We need 1,200 wheel hubs a year for a small fighting robot. Each one joins a foam tyre to a gearmotor shaft.

The shaft is 3 mm with one flat, 1 mm from its axis, and it carries up to 0.16 N m in both directions. The tyre is a plain foam ring, 57.15 mm across and 19.05 mm wide, with a 10 mm bore. It has no other grip than its stretch and a sideways squeeze to about 17 mm. A loose washer of 22.2 mm diameter and 11.2 mm bore closes the outer side. It is held by a standard 7/16 in external retaining ring, which needs a groove 10.46 mm across and 0.74 mm wide. The ring bears on the washer 1.15 mm from the washer's tyre face.

Users must be able to change a tyre without disturbing the hub on its shaft.

Nearly everything here is round about one axis, so the hub is turned from 6061-T6 bar and then anodised red. The body is 11.1 mm, the size the ring is made for, and it stretches the foam's 10 mm bore by 11%. A 22.2 mm flange, 1.6 mm thick, matches the washer. The groove starts 18 mm beyond the flange's face, which leaves 18 − 1.15, or about 17 mm, for the foam.

Torque goes through an 8-32 set screw on the shaft's flat. At the flat, 1 mm from the axis, 0.16 N m is 160 N, which a cup point on a flat holds without slipping round. The screw sits 5.5 mm from the inner end, under the tyre. There is 4.5 mm between flat and surface, so a 1/8 in screw lies wholly below the foam. It is tightened before the tyre goes on and stays put when the tyre is changed.

A 0.8 mm chamfer on the nose leads on the tyre and the ring.

The model, in CadQuery:

```python
"""Hub."""

import math
import cadquery as cq

NO8 = dict(d=4.17, pitch=0.794, core=3.4, clear=4.4)  # 8-32
TYRE_W = 19.05
HUB_D, HUB_L, HUB_BORE = 11.1, 21.6, 3
FLANGE_D, FLANGE_T = 22.2, 1.6
HUB_EDGE, HUB_NOSE = 0.3, 0.8  # the nose leads tyre and ring on
SET_SCREW_AT = 5.5
SET_THREAD_DEPTH, SET_DRILL_DEPTH = 5.2, 6.5
FOAM_SQUEEZE = 1.1  # flange and washer each sink so far into the tyre
WASHER_T = 2
RECESS_H = 0.85
RING_T, RING_GROOVE_D, RING_GROOVE_W = 0.64, 10.46, 0.74  # 7/16 in external retaining ring, ASME B18.27
TYRE_AT = FLANGE_T - FOAM_SQUEEZE  # along the hub
WASHER_AT = TYRE_AT + TYRE_W - FOAM_SQUEEZE
RING_AT = WASHER_AT + WASHER_T - RECESS_H + RING_GROOVE_W - RING_T


def tan(angle):
    return math.tan(math.radians(angle))


def tapped_hole(thread, thread_l, drill_l):
    """A blind tapped hole with its drill point, from z = 0 down."""
    major, core = thread["d"] / 2, thread["core"] / 2
    return (
        cq.Workplane("XZ")
        .polyline([(0, 0), (0, -drill_l - core / tan(59)), (core, -drill_l), (core, -thread_l), (major, -thread_l), (major, 0)])
        .close()
        .revolve(360, (0, 0), (0, 1))
    )


GROOVE_AT = RING_AT + RING_T - RING_GROOVE_W

cross_hole = (
    tapped_hole(NO8, SET_THREAD_DEPTH, SET_DRILL_DEPTH)
    .rotate((0, 0, 0), (1, 0, 0), -90)
    .translate((0, HUB_D / 2, SET_SCREW_AT))
)
groove = (
    cq.Workplane("XY", origin=(0, 0, GROOVE_AT))
    .circle(HUB_D / 2)
    .circle(RING_GROOVE_D / 2)
    .extrude(RING_GROOVE_W)
)
hub = (
    cq.Workplane("XY")
    .circle(FLANGE_D / 2)
    .extrude(FLANGE_T)
    .union(cq.Workplane("XY").circle(HUB_D / 2).extrude(HUB_L))
    .faces(">Z")
    .workplane()
    .hole(HUB_BORE)
)
hub = hub.faces("<Z").edges("%CIRCLE").chamfer(HUB_EDGE)
hub = hub.faces(">Z").edges(cq.selectors.RadiusNthSelector(-1)).chamfer(HUB_NOSE)
hub = hub.cut(groove).cut(cross_hole)

result = hub
```
